- Job: pass the push of two adjusting screws to the axle of a roller that tightens a flat conveyor belt.
- Datum: the axle's axis and the middle of its length.
- The roller is 32 mm across and 158 mm long. Its axle sticks out at both ends, 9.96 mm across, into slots of two walls whose inner faces are 168 mm apart.
- The screws are M8, with points 5.5 mm across and 4 mm long. They stand at ±58 mm, level with the axle, and push square to it.
- The bar that holds the screws is 43 to 63 mm from the axis over the 20 mm of adjustment.
- The belt leaves the roller 16 mm above the axis and rises from there.
- Push: 850 N at rest, 1,290 N when the belt brakes hardest.
- 720 a year.

Only 5 mm is free between each roller end and the wall, and the push has to reach the axle there. The yoke is a U, sawn from 15 × 40 mm aluminium bar and milled. Its forks are 3.4 mm thick, with 1 mm to the roller and 0.6 mm to the wall. Each pushes the axle with a round notch 10 mm wide. The pressure is 645 / (3.4 × 10) = 19 MPa.

The screws stand 24 mm inside the forks, so the back bends. It is 16 mm deep. At the screw holes 9 mm of its width is left, and the stress is 645 × 24 / 384 = 40 MPa, low for 6061-T6.

The holes are 6 mm, so the screw points drop in while their shoulders press on the back. The back's inner face stays 4 mm off the roller. Its outer face lies 36 mm from the axis, clear of the screw bar even at 43 mm. At 15 mm high, the yoke passes under the belt.

The part in FreeCAD (millimetres):

```python
"""Tension yoke. Along x, with its back on z = 0. Its forks push the tension roller's axle; the jack screws' points stand in its holes."""

import FreeCAD as App
import Part
from FreeCAD import Vector

INNER = 168
IDLER_L = 158
END_PLAY = 0.6
PIN_D = 10
YOKE_W, YOKE_BAR, YOKE_REACH = INNER - 2 * END_PLAY, (15, 40), 36  # the yoke that pushes the tension roller; reach: from the axle to its back
YOKE_GAP, YOKE_BACK = IDLER_L + 2, 16  # room between its forks, and the depth of its back
JACK_XS = (-58, 58)
DOG = (5.5, 4)

yoke = Part.makeBox(YOKE_W, *YOKE_BAR, Vector(-YOKE_W / 2, -YOKE_BAR[0] / 2, 0))
gap = Part.makeBox(YOKE_GAP, *YOKE_BAR, Vector(-YOKE_GAP / 2, -YOKE_BAR[0] / 2, YOKE_BACK))
yoke = yoke.cut(gap)

r = PIN_D / 2
top = YOKE_BAR[1] + r
a = Vector(-INNER, -r, YOKE_REACH)
b = Vector(-INNER, r, YOKE_REACH)
arc = Part.Arc(a, Vector(-INNER, 0, YOKE_REACH - r), b).toShape()
sides = Part.makePolygon([b, Vector(-INNER, r, top), Vector(-INNER, -r, top), a])
slot = Part.Face(Part.Wire([arc] + sides.Edges)).extrude(Vector(2 * INNER, 0, 0))
yoke = yoke.cut(slot)

for x in JACK_XS:
    yoke = yoke.cut(Part.makeCylinder(DOG[0] / 2 + 0.25, YOKE_BAR[1], Vector(x, 0, 0)))

result = yoke.removeSplitter()
Part.show(result)
```
